- Datum: floor under the centre of the four rotors; nose −y, z up, mm.
- Job: belly of a 115 g toy quadcopter. It closes the body, stands on the floor (z 0), guides the battery and carries the camera.
- Top frame: seam z 26.5. Its hinge posts at x ±26.5, y ±47 taper from Ø4.4 to Ø4.2 and end at z 22.8; 1.7 screws enter them from below. Two fingers, down to z 15.4, keep the camera's trunnions in their slots.
- Arms: 10 wide, undersides z 22.5 with Ø6.6 holes round the posts; they swing from 22° fore or aft of square through 110° to the waist, and stop there.
- Arm detents: a plastic spring beside each hinge, pressed into the top frame, underside z 26.6; each needs a prop under it at x ±19.65, y ±36.35.
- Nose bezel: its 1 mm flange, 26.1 wide, stands behind the nose wall with its back at y −54.1.
- Battery: 31 wide, underside z 16.3, slides in from the tail; its 10 wide latch hooks forward of the tail wall at y 44.9, between z 11.9 and 13.
- Camera head: 16.9 wide, Ø5 trunnions to x ±11.6 at y −46.2, z 12.7, with 1 mm friction rings; it drops in from above and tilts 60° down. A plate at each trunnion's end, x 10.8 to 12, reaches 6.5 up and 5.7 back from the axis and stops the head at 0 and 60° on the inside of its cheek.
- Downward camera: 8 × 8 at y −23.
- Video board: underside z 10.4, screws (7.7, −9.5) and (−7.7, 17.5); 0.9 W. Its Ø1.2 cable comes from the nose and passes y −23 at x −10.1.
- 50,000 yearly.

All but the battery and the closing screws drops in from above, so the shell is an open tray: ABS, injection moulded, with walls of 1 to 1.3 mm and a 1.2 mm floor.

At each hinge a 6.4 mm stub rises into the arm's hole and takes the end of the frame's post, so the pivot is held at both ends. The screw heads sink into the underside. The jambs of the arm openings are the stops for the open and the folded arm, with a post behind the one that stops the open arm.

Two unbroken ribs, 0.05 mm under the battery, let it slide without catching, and a notch in the tail wall takes the latch. The camera hangs between two hollow cheeks whose 5.2 mm slots open upward, so no slide is needed. The downward camera sits in a square pocket over a round window. Six slots under the video board let its heat out. Four short feet keep the belly 5.5 mm off the floor; they stand only about 25 mm wide.

The part in build123d (millimetres):

```python
"""Lower shell."""

import functools
import math
from build123d import *

WALL = 1.0
DRAFT = 2.5  # outer walls
RIB_DRAFT = 0.6
CORNER_R, ROOT_R = WALL / 2, 0.3  # inside corners between walls, and at the foot of ribs and bosses where room is short
SMALL_PILOT = 1.1
SMALL_BOSS = 3.2
LARGE_CLEAR = 1.9
LARGE_SINK = 3.7
HINGE_X, HINGE_Y = 26.5, 47
ARM_SWEEP = 22
FOLD = 110
TILT_Y = -46.2
TILT_Z = 12.7
CORNERS = {"front left": (1, -1), "rear left": (1, 1), "rear right": (-1, 1), "front right": (-1, -1)}
SEAM = 26.5
NOSE, TAIL = -56.4, 47.5
SPINE = [(14.2, NOSE), (16.2, -45), (18.2, -28), (18.2, 28), (17.8, TAIL)]
SHOULDER_R, SHOULDER_FLOOR = 7.8, 20
SHOULDER_LEAN, SHOULDER_SIDE = 40, 12  # its straight side
BLEND_R, BLEND_FROM, BLEND_TO = 40, -59, 152  # its hollow side
BELLY, BELLY_KNEE, BELLY_HALF, BELLY_FRONT, BELLY_WALL = 5.5, 17, 13.8, -37.6, 1.2
FOOT_X, FEET = 11.3, [(-27.5, -20.5), (24, 33)]
POST_D, STUB_D, COLLAR_D, POST_END, STUB_TOP = 4.4, 6.4, 8, 22.8, 24.3  # arm pivots
NOSE_WINDOW = 12.2
BEZEL_BACK = NOSE + 2.3
ARM_BOTTOM = 22.5
ARM_HALF = 5
DETENT_Z = 26.6
DETENT_IN = -7.95
DETENT_OUT = -5.75
DETENT_FULCRUM = -9.4
FULCRUM_WIDTH = 1.25
PIVOT_PLAY = 0.2
HEAD_R = 6.5
CHEEK_IN, CHEEK_OUT, CHEEK_DRAFT = 9, 13.8, 2.2
TRUNNION_D = 5
PACK_HALF = 15.5
PACK_FRONT = -30
PACK_BOTTOM = 16.3
PACK_PLAY = 0.25
LATCH_HALF = 5
LATCH_Z = 13
VIDEO_CLIP = (-8.7, -23)
VIDEO_Y, VIDEO_Z, VIDEO_SCREWS = 4, 10.4, [(7.7, -13.5), (-7.7, 13.5)]
FLOW_Y, FLOW_SIZE = -23, 8
tan = lambda degrees: math.tan(math.radians(degrees))
polar = lambda r, degrees: (r * math.cos(math.radians(degrees)), r * math.sin(math.radians(degrees)))
both_sides = lambda half: [*half, *((-x, y) for x, y in reversed(half))]


def outline(points):
    with BuildSketch() as sketch:
        with BuildLine():
            Polyline(*points, close=True)
        make_face()
    return sketch.sketch


def inset(plan, amount):
    with BuildSketch() as sketch:
        add(plan)
        offset(amount=-amount, kind=Kind.INTERSECTION)
    return sketch.sketch


def drafted(plan, z0, z1, draft=DRAFT):
    """The plan at z0, carried up or down to z1 and narrowing by the draft."""
    with BuildPart() as part:
        extrude(plan, amount=abs(z1 - z0), dir=(0, 0, 1), taper=draft)
    return Pos(0, 0, z0) * (part.part if part.part.center().Z * (z1 - z0) > 0 else part.part.mirror(Plane.XY))


def rib(x0, x1, y0, y1, z0, z1, draft=RIB_DRAFT):
    return drafted(outline([(x0, y0), (x1, y0), (x1, y1), (x0, y1)]), z0, z1, draft)


def block(x0, x1, y0, y1, z0, z1):
    return Solid.make_box(abs(x1 - x0), abs(y1 - y0), abs(z1 - z0), Plane((min(x0, x1), min(y0, y1), min(z0, z1))))


def peg(x, y, d, z0, z1, draft=RIB_DRAFT):
    """A boss or core pin that is d across at z0."""
    foot, high = Plane((x, y, z0), z_dir=(0, 0, z1 - z0)), abs(z1 - z0)
    return Solid.make_cone(d / 2, d / 2 - high * tan(draft), high, foot) if draft else Solid.make_cylinder(d / 2, high, foot)


def across(points, x0, x1):
    """A side view (y, z) carried along x."""
    return Solid.extrude(Face(Wire.make_polygon([(x0, y, z) for y, z in points])), (x1 - x0, 0, 0))


def along(points, y0, y1):
    """A front view (x, z) carried along y."""
    return Solid.extrude(Face(Wire.make_polygon([(x, y0, z) for x, z in points])), (0, y1 - y0, 0))


def turned(points):
    """A half section (r, z) revolved about z."""
    return Solid.revolve(Face(Wire.make_polygon([(r, 0, z) for r, z in points])), 360, Axis.Z)


def chamfered(shape, end, size):
    """With a lead-in round its lowest (0) or highest (-1) face."""
    return shape.chamfer(size, None, shape.edges().group_by(Axis.Z)[end])


def rounded(shape, end, radius=CORNER_R):
    """With a radius round its lowest (0) or highest (-1) face."""
    return shape.fillet(radius, shape.faces().sort_by(Axis.Z)[end].edges())


def rooted(shape, level, radius=CORNER_R):
    """A rib or boss with a radius round its foot, where it stands on a floor or hangs from a ceiling at that level."""
    box = shape.bounding_box()
    back = level - math.copysign(WALL, box.center().Z - level)
    plate = block(box.min.X - 2, box.max.X + 2, box.min.Y - 2, box.max.Y + 2, back, level)
    whole = plate + shape
    floor = whole.faces().filter_by(Plane.XY).filter_by_position(Axis.Z, level - 0.01, level + 0.01)
    return whole.fillet(radius, [e for e in floor.edges() if abs(e.center().X - box.center().X) < box.size.X / 2 + 1 and abs(e.center().Y - box.center().Y) < box.size.Y / 2 + 1]) - plate


def at_corner(shape, sx, sy):
    """A feature of the rear left shoulder, mirrored to another one."""
    shape = shape.mirror(Plane.YZ) if sx < 0 else shape
    return shape.mirror(Plane.XZ) if sy < 0 else shape


def four(shape):
    return [at_corner(shape, sx, sy) for sx, sy in CORNERS.values()]


def spine_plan(wall=0.0):
    plan = outline(both_sides(SPINE))
    return inset(plan, wall) if wall else plan


def shoulder_plan(wall=0.0):
    """The rear left shoulder: a lobe round the hinge that blends into the waist."""
    rim = lambda degrees: Vector(HINGE_X, HINGE_Y) + polar(SHOULDER_R - wall, degrees)
    root = rim(SHOULDER_LEAN + 90) - polar(SHOULDER_SIDE, SHOULDER_LEAN)
    blend = Vector(HINGE_X, HINGE_Y) + polar(SHOULDER_R + BLEND_R, BLEND_FROM)
    waist = blend + polar(BLEND_R + wall, BLEND_TO)
    with BuildSketch() as plan:
        with BuildLine():
            Line(root, rim(SHOULDER_LEAN + 90))
            ThreePointArc(rim(SHOULDER_LEAN + 90), rim(SHOULDER_LEAN), rim(BLEND_FROM))
            ThreePointArc(rim(BLEND_FROM), blend + polar(BLEND_R + wall, (BLEND_FROM + 180 + BLEND_TO) / 2), waist)
            Polyline(waist, (root.X, waist.Y), root)
        make_face()
    return plan.sketch


@functools.cache
def body_plan(wall=0.0):
    with BuildSketch() as plan:
        add(spine_plan(wall))
        for lobe in four(shoulder_plan(wall)):
            add(lobe)
    return plan.sketch


def arm_window(z):
    """The gap in which the rear left arm swings, from the seam to z; its two jambs are the arm's stops."""
    half, hinge, folded = ARM_HALF + 0.07, Vector(HINGE_X, HINGE_Y), ARM_SWEEP - FOLD
    open_side, shut_side = hinge + polar(half, ARM_SWEEP + 90), hinge + polar(half, folded - 90)
    far_open, far_shut = open_side + polar(30, ARM_SWEEP), shut_side + polar(30, folded)
    return drafted(outline([open_side, shut_side, far_shut, (far_open.X, far_shut.Y), far_open]), SEAM, z, 1)


def stop_post(z):
    """The post behind the jamb that stops the open arm, from its root at z to the seam."""
    return Pos(polar(SHOULDER_R - 1.3, ARM_SWEEP + 57)) * peg(HINGE_X, HINGE_Y, 3, z, SEAM) & drafted(shoulder_plan(WALL / 2), SEAM, z)


def bezel_stop(root, end):
    """The left rib behind the bezel's flange, from its root to its end, where a ramp leads the flange in."""
    front, way = BEZEL_BACK + 0.02, math.copysign(1, end - root)
    ramp = across([(front - 1, end + way), (front + 0.8, end + way), (front - 1, end - 2.6 * way)], 0, 20)
    return rib(NOSE_WINDOW - 1, SPINE[0][0] - 0.3, front, front + 1.15, root, end) - ramp


def belly(wall):
    """The keel under the waist, or with a wall the room in it."""
    top, low, half = SEAM + 1, BELLY + wall, BELLY_HALF - 0.85 * wall
    side = [(BELLY_FRONT + wall - 0.3, top), (BELLY_FRONT + wall + 0.6, 9 + 0.6 * wall), (-30 + 0.2 * wall, low),
            (TAIL - 1.9 - 1.25 * wall, low), (TAIL - 0.4 - 1.25 * wall, BELLY_KNEE + 2), (TAIL + 2, BELLY_KNEE + 2), (TAIL + 2, top)]
    front = both_sides([(half, low), (half + (top - low) * 0.33, top)])
    plan = spine_plan(wall + 0.1 if wall else 0)
    return drafted(plan, SEAM, BELLY - 1) & across(side, -30, 30) & along(front, -60, 60)


def cheek(wall):
    """The left cheek that carries the camera, or with a wall the room in it."""
    r, top = HEAD_R - wall, SHOULDER_FLOOR + 2 * wall
    lean = (top - TILT_Z) * tan(CHEEK_DRAFT)
    fall = lambda z: (SHOULDER_FLOOR - z) * tan(CHEEK_DRAFT)
    with BuildPart() as part:
        with BuildSketch(Plane.YZ):
            with BuildLine():
                Polyline((TILT_Y - r, TILT_Z), (TILT_Y - r - lean, top), (TILT_Y + r + lean, top), (TILT_Y + r, TILT_Z))
                ThreePointArc((TILT_Y + r, TILT_Z), (TILT_Y, TILT_Z - r), (TILT_Y - r, TILT_Z))
            make_face()
        extrude(amount=CHEEK_OUT + 1)
        add(along([(CHEEK_IN + wall + fall(z), z) for z in (25, 0)] + [(CHEEK_OUT - wall - fall(z), z) for z in (0, 25)], -60, -30), mode=Mode.INTERSECT)
        outer = part.faces().sort_by(Axis.X)[-1]
        fillet(outer.edges().sort_by(Axis.Z)[:-1], 2.2 - wall)
        if wall:
            fillet(part.faces().sort_by(Axis.X)[0].edges().sort_by(Axis.Z)[:-1], CORNER_R)
    return part.part


@functools.cache
def lower_skin():
    """The lower shell as seen from below."""
    with BuildPart() as skin:
        add(drafted(body_plan(), SEAM, SHOULDER_FLOOR))
        add(belly(0))
        add([cheek(0), cheek(0).mirror(Plane.YZ)])
        # Radii where the cheeks and the keel hang from the shoulders' floor
        roots = skin.edges().filter_by_position(Axis.Z, SHOULDER_FLOOR - 0.01, SHOULDER_FLOOR + 0.01)
        fillet([e for e in roots if CHEEK_IN + 0.5 < abs(e.center().X) < CHEEK_OUT + 0.1 and abs(e.center().Y - TILT_Y) < 1], CORNER_R)
        for end, (_, waist) in ((NOSE, SPINE[2]), (TAIL, SPINE[3])):
            neck = belly(0) & block(-30, 30, end, waist + math.copysign(0.2, waist), SHOULDER_FLOOR - 0.8, SHOULDER_FLOOR)
            add(rooted(neck, SHOULDER_FLOOR) & drafted(body_plan(), SEAM, BELLY_KNEE))
        for x in (-FOOT_X, FOOT_X):
            for y0, y1 in FEET:
                add(rib(x - 1.4, x + 1.4, y0, y1, BELLY, 0, 4))
    return skin.part


def pivot_sinks():
    return four(peg(HINGE_X, HINGE_Y, LARGE_SINK, SHOULDER_FLOOR, POST_END - 1.1))


floor, rail_top, guide = BELLY + BELLY_WALL, PACK_BOTTOM - 0.05, PACK_HALF + PACK_PLAY
with BuildPart() as shell:
    add(lower_skin())
    add(rounded(drafted(body_plan(WALL + 0.1), SEAM, SHOULDER_FLOOR + WALL), 0), mode=Mode.SUBTRACT)
    keel = belly(WALL) - block(-30, 30, NOSE, TAIL, 0, floor)
    add(keel.fillet(CORNER_R, [e for e in keel.edges() if e.center().Z < LATCH_Z or e.center().Y < BELLY_FRONT + 1.5 and e.center().Z < SEAM - 1]), mode=Mode.SUBTRACT)
    add([cheek(WALL), cheek(WALL).mirror(Plane.YZ)], mode=Mode.SUBTRACT)
    add(four(stop_post(SHOULDER_FLOOR + 0.5)))
    # Openings for the arms, the bezel, the camera and the battery
    add(four(arm_window(ARM_BOTTOM - 0.2)), mode=Mode.SUBTRACT)
    add(rib(-NOSE_WINDOW - 0.3, NOSE_WINDOW + 0.3, NOSE - 5, NOSE + 3, SEAM, SHOULDER_FLOOR + WALL), mode=Mode.SUBTRACT)
    add(block(-CHEEK_IN, CHEEK_IN, NOSE - 5, BELLY_FRONT - 0.7, SHOULDER_FLOOR, SEAM), mode=Mode.SUBTRACT)
    add(rib(-guide - 0.1, guide + 0.1, TAIL - 4, TAIL + 5, SEAM, rail_top), mode=Mode.SUBTRACT)
    add(rib(-LATCH_HALF - 0.4, LATCH_HALF + 0.4, TAIL - 4, TAIL + 5, rail_top, LATCH_Z - 0.1), mode=Mode.SUBTRACT)  # the latch's barb catches under this notch
    slot, flare = TRUNNION_D / 2 + 0.1, 0.15
    with BuildSketch(Plane.YZ):
        with Locations((TILT_Y, TILT_Z)):
            Circle(slot)
            Polygon((slot, 0), (slot + flare, 9), (-slot - flare, 9), (-slot, 0), align=None)
    extrude(amount=CHEEK_IN + 1.8, both=True, mode=Mode.SUBTRACT)
    # Ribs behind the bezel, pivot stubs that take the posts' ends, and props under the detents
    stop = bezel_stop(SHOULDER_FLOOR + 0.5, SEAM - 0.1) & drafted(spine_plan(WALL / 2), SEAM, SHOULDER_FLOOR)
    add([stop, stop.mirror(Plane.YZ)])
    add(four(rooted(peg(HINGE_X, HINGE_Y, COLLAR_D, SHOULDER_FLOOR + 0.5, ARM_BOTTOM - PIVOT_PLAY / 2, 0), SHOULDER_FLOOR + WALL)))
    add(four(rooted(chamfered(peg(HINGE_X, HINGE_Y, STUB_D, SHOULDER_FLOOR + 0.5, STUB_TOP, 0), -1, 0.4), ARM_BOTTOM - PIVOT_PLAY / 2, ROOT_R)))
    socket = POST_D / 2 + 0.01
    add(four(Pos(HINGE_X, HINGE_Y) * turned([(0, POST_END), (socket, POST_END), (socket, STUB_TOP - 0.3), (socket + 0.2, STUB_TOP), (0, STUB_TOP)])), mode=Mode.SUBTRACT)
    add(pivot_sinks(), mode=Mode.SUBTRACT)
    add(four(peg(HINGE_X, HINGE_Y, LARGE_CLEAR, SHOULDER_FLOOR, SEAM, 0)), mode=Mode.SUBTRACT)
    prop = peg(HINGE_X + (DETENT_IN + DETENT_OUT) / 2, HINGE_Y + DETENT_FULCRUM - FULCRUM_WIDTH, 2.2, SHOULDER_FLOOR + 0.5, DETENT_Z - 0.15)
    add(four(rooted(prop, SHOULDER_FLOOR + WALL, ROOT_R)))
    # Unbroken rails under and beside the battery
    for s in (-1, 1):
        add(rooted(rib(s * FOOT_X - 0.62, s * FOOT_X + 0.62, PACK_FRONT + 1, TAIL - 1.1, floor - 0.5, rail_top), floor) & belly(WALL / 2))
        ledge = Pos(s * (guide + 1.25), 0) * rib(-1.5, 1.5, PACK_FRONT, TAIL - 1.1, BELLY_KNEE - 4, PACK_BOTTOM + 2.5) & belly(WALL / 2)
        add(ledge - rounded(drafted(spine_plan(WALL + 0.1), SEAM, PACK_BOTTOM + 1.5), 0))
    # A peg that pinches the video cable against a rail, bosses for the video module, the flow camera's pocket and window, and air slots
    add(rooted(chamfered(peg(*VIDEO_CLIP, 1.7, floor, VIDEO_Z + 0.5), -1, 0.3), floor, ROOT_R))
    for x, y in VIDEO_SCREWS:
        add([rooted(peg(s * x, VIDEO_Y + y, SMALL_BOSS + 0.1, floor, VIDEO_Z), floor) for s in (-1, 1)])
        add([peg(s * x, VIDEO_Y + y, SMALL_PILOT, floor, VIDEO_Z, 0) for s in (-1, 1)], mode=Mode.SUBTRACT)
    square = lambda half: block(-half, half, FLOW_Y - half, FLOW_Y + half, floor, floor + 2.8)
    add(rooted(square(FLOW_SIZE / 2 + 0.05 + WALL), floor) - square(FLOW_SIZE / 2 + 0.05))
    with BuildSketch(Plane.XY.offset(BELLY)):
        with Locations((0, FLOW_Y)):
            Circle(2.6)
        with Locations((0, VIDEO_Y)), GridLocations(1, 3.6, 1, 6):
            SlotOverall(12, 1.5)
    extrude(amount=BELLY_WALL, mode=Mode.SUBTRACT)

result = shell.part
```
